Please design the left half of the hard skull inside a plush puppy's head. Its right half meets it on the mid-plane.

Datum: neck centre on the mid-plane, x forward, z up, y left.

- The neck axis leans 20 degrees forward. A fixed spigot, 50 mm across, stands 24 mm up that axis. It has a side hole 8.7 mm across, 14 mm behind the axis and 17 mm up it.
- The body's top is a cone: 3 mm up the axis at radius 37.5 mm, rising 12 degrees inward.
- A feeding tube runs on the mid-plane. Its lug at x 40.2, z 59.3 is 1.5 mm thick and carries a boss 5.2 mm across and 1 mm high. It must be held there.
- The mouth's axis passes x 68.4, z 66.1 and rises 30 degrees; the funnel there needs a 19 mm opening.
- The plush's inner face reaches 79 mm ahead, 43 mm behind, 106 mm up and 58 mm sideways. Trim posts stand 4.4 mm inside it.

Children lift the 500 g toy by its head and drop it from 850 mm. We need 100,000 a year.

The skull must locate the feeding tube, lock onto the neck and still leave the head soft. I follow the plush form 6 mm inside it, which clears the trim posts by 1.6 mm and leaves room for fibre.

It is an ABS moulding with a 1.4 mm wall, open at the mid-plane. The top of the crown is cut flat so that the gate's stub lies below the rounded surface.

Three screw columns do the locating. The rear one passes tightly through the spigot's side hole, so the head can neither turn nor lift off. One on the crown closes the shell. The third starts 1.5 mm from the mid-plane and clamps the tube's lug, with a socket for its boss. Each column is 8.2 mm across at its inner end and bored from outside down to 9 mm of pilot hole, which avoids a thick core. Their roots are rounded by 0.8 mm.

The neck opening is about 52 mm, as the flared wall ends just outside the 50.6 mm cut for the spigot, and the lower edge stays 0.3 mm off the cone. The mouth opening is 19 mm, and the chin below it is cut back square instead of running out to a thin edge.

The part in FreeCAD (millimetres):

```python
"""Left skull shell. The neck centre, which is the brief's datum, lies at x 39, z 111 here."""

import math

import FreeCAD as App
import Part
from FreeCAD import Vector

DRAFT = 1.0
PIN_DRAFT = 0.6
CORNER_R = 0.8
SCREW_PILOT = 2.2
SCREW_ROOM = 5.6
NECK_X, NECK_Z, NECK_TILT, NECK_R = 39, 111, 20, 37.5
COLLAR_W = 13
DECK_H, DECK_SLOPE = 3, 12  # the top of the body (torso), above the neck centre
SPIGOT_R = 25
PADDING = 6  # fibre between skull and plush


def polar(centre, distance, angle):
    """The point of the side view that lies so far from centre, at that angle above the forward direction."""
    return centre[0] + distance * math.cos(math.radians(angle)), centre[1] + distance * math.sin(math.radians(angle))


def slant(origin, angle, along, across):
    """The point of the side view along and across a line that rises at that angle."""
    return polar(polar(origin, along, angle), across, angle + 90)


def neck(forward, up):
    return slant((NECK_X, NECK_Z), -NECK_TILT, forward, up)


def neck_row(up, radius):
    return (*neck(-radius, up), *neck(radius, up), radius, radius, 2, 2)


HEAD = (
    neck_row(-4, 27),
    neck_row(COLLAR_W / 2, NECK_R),
    (0, 148.5, 90.5, 109, 50, 50, 2.1, 2.2),
    (-4, 173, 99, 121.5, 57, 57, 2.2, 2.3),
    (9.5, 200.5, 103, 136, 58, 58, 2.2, 2.3),
    (39, 217, 104, 147, 52, 52, 2.2, 2.2),
    (70.5, 214, 105, 153.5, 39.5, 39.5, 2.1, 2.1),
    (88.5, 206, 108.5, 158.5, 29, 29, 2, 2),
    (105.5, 203, 117, 167.5, 21.5, 21.5, 2, 2),
    (118, 185.5, 118, 185.5, 0, 0, 2, 2),
)
OUTLET, CHUTE_SLOPE, THROAT_SLOPE = (-73, 56), 30, 40  # the chute is the feeding tube: its lower end and its slopes
CHUTE_RUN, LOWER_BEND, THROAT_RUN, UPPER_BEND, MOUTH_RUN = 122, 40, 78, 35, 5
FIN_T = 1.5
MOUTH_D = 20


def chute(along, across):
    return slant(OUTLET, CHUTE_SLOPE, along, across)


def bend_end(start, radius, first, last):
    """The end of a bend that turns from one slope to another."""
    way = math.copysign(90, last - first)
    return polar(polar(start, radius, first + way), radius, last - way)


THROAT_START = bend_end(chute(CHUTE_RUN, 0), LOWER_BEND, CHUTE_SLOPE, THROAT_SLOPE)
THROAT_END = polar(THROAT_START, THROAT_RUN, THROAT_SLOPE)
MOUTH_START = bend_end(THROAT_END, UPPER_BEND, THROAT_SLOPE, CHUTE_SLOPE)
CHUTE_END = polar(MOUTH_START, MOUTH_RUN, CHUTE_SLOPE)


def throat(along, across):
    return slant(THROAT_START, THROAT_SLOPE, along, across)


HEAD_SCREWS = (neck(-14, 17), (38, 196))
SKULL_WALL, CROWN_Z, CHIN_CUT = 1.4, 210.7, 3  # the crown is flat, so that the gate's vestige lies sunk
THROAT_SCREW = throat(63, 11.5)
COLUMN_D, COLUMN_GRIP, COLUMN_PILOT = 8.2, 9, 5.2


def tan(angle):
    return math.tan(math.radians(angle))


def at(point, y=0.0):
    return Vector(point[0], y, point[1])


def across(centre, angle):
    """A plane through centre whose normal rises at that angle; its y is the dog's."""
    return App.Placement(at(centre), App.Rotation(Vector(0, 1, 0), 90 - angle))


def post(centre, y0, y1, d, draft=PIN_DRAFT):
    """A round pin or hole, d across at its start and narrowing by the draft."""
    length = abs(y1 - y0)
    return Part.makeCone(d / 2, d / 2 - length * tan(draft), length, at(centre, y0), Vector(0, y1 - y0, 0))


def socket(centre, y0, y1, d, lead, draft):
    """A hole, d across behind the lead-in at its start."""
    mouth = Part.makeCone(d / 2 + lead, d / 2, lead, at(centre, y0), Vector(0, 1, 0))
    return mouth.fuse(post(centre, y0 + lead, y1, d, draft))


def course(rows):
    """Smooth curves through a form's rows: its section at any share of its length, and that length."""
    knots = [((r[0] + r[2]) / 2, (r[1] + r[3]) / 2, (r[2] - r[0]) / 2, (r[3] - r[1]) / 2, *r[4:]) for r in rows]
    steps = [
        math.hypot(math.dist(a[:4], b[:4]), math.dist(p[:2], q[:2]), b[4] - a[4]) / math.sqrt(3)
        for a, b, p, q in zip(rows, rows[1:], knots, knots[1:])
    ]
    last, slopes = len(steps), []
    for column, values in enumerate(zip(*knots)):
        rate = [(b - a) / h for a, b, h in zip(values, values[1:], steps)]
        m, size = [0.0] * (last + 1), 2 <= column <= 5
        for _ in range(30):
            m[0] = (3 * rate[0] - m[1]) / 2 if size or rows[0][4] else 0
            m[last] = (3 * rate[-1] - m[last - 1]) / 2 if size or rows[-1][4] else 0
            for i in range(1, last):
                m[i] = (steps[i] * (3 * rate[i - 1] - m[i - 1]) + steps[i - 1] * (3 * rate[i] - m[i + 1])) / (2 * (steps[i - 1] + steps[i]))
        slopes.append(m)

    def section(share):
        s, k = share * sum(steps), 0
        while k < last - 1 and s > steps[k]:
            s, k = s - steps[k], k + 1
        t, h = s / steps[k], steps[k]
        return [
            (1 + 2 * t) * (1 - t) ** 2 * a + t * (1 - t) ** 2 * h * m[k] + t * t * (3 - 2 * t) * b + t * t * (t - 1) * h * m[k + 1]
            for a, b, m in zip(knots[k], knots[k + 1], slopes)
        ]

    return section, sum(steps)


head_section, head_length = course(HEAD)


def on_form(share, turn):
    x, z, dx, dz, outer, _, first, second = head_section(share)
    c, s = -math.cos(math.radians(turn)), math.sin(math.radians(turn))
    n = second if c > 0 else first
    r = (abs(c) ** n + abs(s) ** n) ** (-1 / n)
    return Vector(x + dx * r * c, outer * r * s, z + dz * r * c)


def spot(share, turn, grow):
    """A point on the left half of the head that has grown all round. The form leans in from its seam by the draft."""
    along = on_form(share + 1e-4, turn) - on_form(share - 1e-4, turn)
    normal = along.cross(on_form(share, turn + 0.05) - on_form(share, turn - 0.05))
    normal.normalize()
    point = on_form(share, turn) + normal * grow
    return point - Vector(normal.x, 0, normal.z) * (point.y * tan(1.5 * DRAFT))


def half(grow):
    """The left half of the head as a solid; its closed end is left with a small flat."""
    count, around = 36, 18
    last = 1 - 1.2 / head_length
    grid = [[spot(last * i / count, 180 * j / around, grow) for j in range(around + 1)] for i in range(count + 1)]
    for i in (0, -1):
        start = grid[i][0]
        flat = (grid[i][-1] - start).cross(Vector(0, 1, 0))
        flat.normalize()
        grid[i] = [p - flat * flat.dot(p - start) for p in grid[i]]
    surface = Part.BSplineSurface()
    surface.approximate(grid, 3, 3, 2, 0.03, ParamType="ChordLength")
    skin = surface.toShape()
    seam_a, seam_b, end_a, end_b = sorted(skin.Edges, key=lambda edge: edge.CenterOfMass.y)
    chord_a, chord_b = [Part.makeLine(end.Vertexes[0].Point, end.Vertexes[-1].Point) for end in (end_a, end_b)]
    wires = [Part.Wire(edges) for edges in ([end_a, chord_a], [end_b, chord_b], [seam_a, chord_a, seam_b, chord_b])]
    shell = Part.makeShell([skin] + [Part.Face(wire) for wire in wires])
    shell.sewShape()
    return Part.makeSolid(shell)


NECK_PLANE = across((NECK_X, NECK_Z), 90 - NECK_TILT)
MOUTH_PLANE = across(CHUTE_END, CHUTE_SLOPE)


def round_on(plane, solid):
    """Stands a round solid on the plane, with its seam on the dog's right."""
    turn = App.Placement(Vector(0, 0, 0), App.Rotation(Vector(0, 0, 1), -90))
    return solid.transformed((plane * turn).toMatrix())


def round_notch(plane, d, start, end):
    return round_on(plane, Part.makeCylinder(d / 2, end - start, Vector(0, 0, start)))


def under_deck(lift):
    """All that lies below the shallow cone on top of the torso."""
    rise = tan(DECK_SLOPE)
    top = DECK_H + lift + NECK_R * rise
    return round_on(NECK_PLANE, Part.makeCone(160, 0, 160 * rise, Vector(0, 0, top - 160 * rise)))


def skull_notches():
    """For the neck and the mouth. Under the mouth the chin is cut back square, where it would run out along the funnel."""
    rims = []
    for y in (0, 20):
        e = y * tan(3)
        x0, x1, z0, z1 = CHIN_CUT + e, 20 - e, -8 + e, 25 - e
        rims.append(Part.makePolygon([Vector(x0, y, z1), Vector(x1, y, z1), Vector(x1, y, z0), Vector(x0, y, z0), Vector(x0, y, z1)]))
    chin = Part.makeLoft(rims, True, True).transformed(MOUTH_PLANE.toMatrix())
    return [under_deck(0.3), round_notch(NECK_PLANE, 2 * SPIGOT_R + 0.6, -5, 14), round_notch(MOUTH_PLANE, MOUTH_D - 1, -7, 25), chin]


def skull_form(inset):
    # the crown leans by the draft
    above = Part.makeBox(300, 300, 150, Vector(-150, -150, 0))
    above.rotate(Vector(0, 0, 0), Vector(1, 0, 0), -DRAFT)
    above.translate(Vector(0, 0, CROWN_Z - inset))
    return half(-PADDING - inset).cut(above)


shell = skull_form(0).cut(skull_form(SKULL_WALL))
for notch in skull_notches():
    shell = shell.cut(notch)

# Screw columns; those that meet have a spigot, the other clamps the chute's fins
columns = [(centre, 0) for centre in HEAD_SCREWS] + [(THROAT_SCREW, FIN_T)]
inside = half(-PADDING - SKULL_WALL / 2)
shell = shell.fuse([post(centre, y, 70, COLUMN_D, -PIN_DRAFT).common(inside) for centre, y in columns]).removeSplitter()

# Rounds the corners between the wall and the columns
roots = [
    edge
    for edge in shell.Edges
    if all(
        v.Y > FIN_T + 1 and any(math.dist((v.X, v.Z), centre) < COLUMN_D / 2 + 1 for centre, _ in columns)
        for v in edge.Vertexes
    )
]
shell = shell.makeFillet(CORNER_R, roots)

shell = shell.fuse([post(centre, 0, -1, COLUMN_PILOT, 5) for centre in HEAD_SCREWS]).removeSplitter()
shell = shell.cut(socket(THROAT_SCREW, FIN_T, FIN_T + 1.2, COLUMN_PILOT + 0.15, 0.3, 5))
for centre, y in columns:
    floor = y + COLUMN_GRIP
    shell = shell.cut(post(centre, floor, 70, SCREW_ROOM, -PIN_DRAFT))
    shell = shell.cut(post(centre, y - 1.2, floor, SCREW_PILOT))

result = shell
Part.show(result)
```
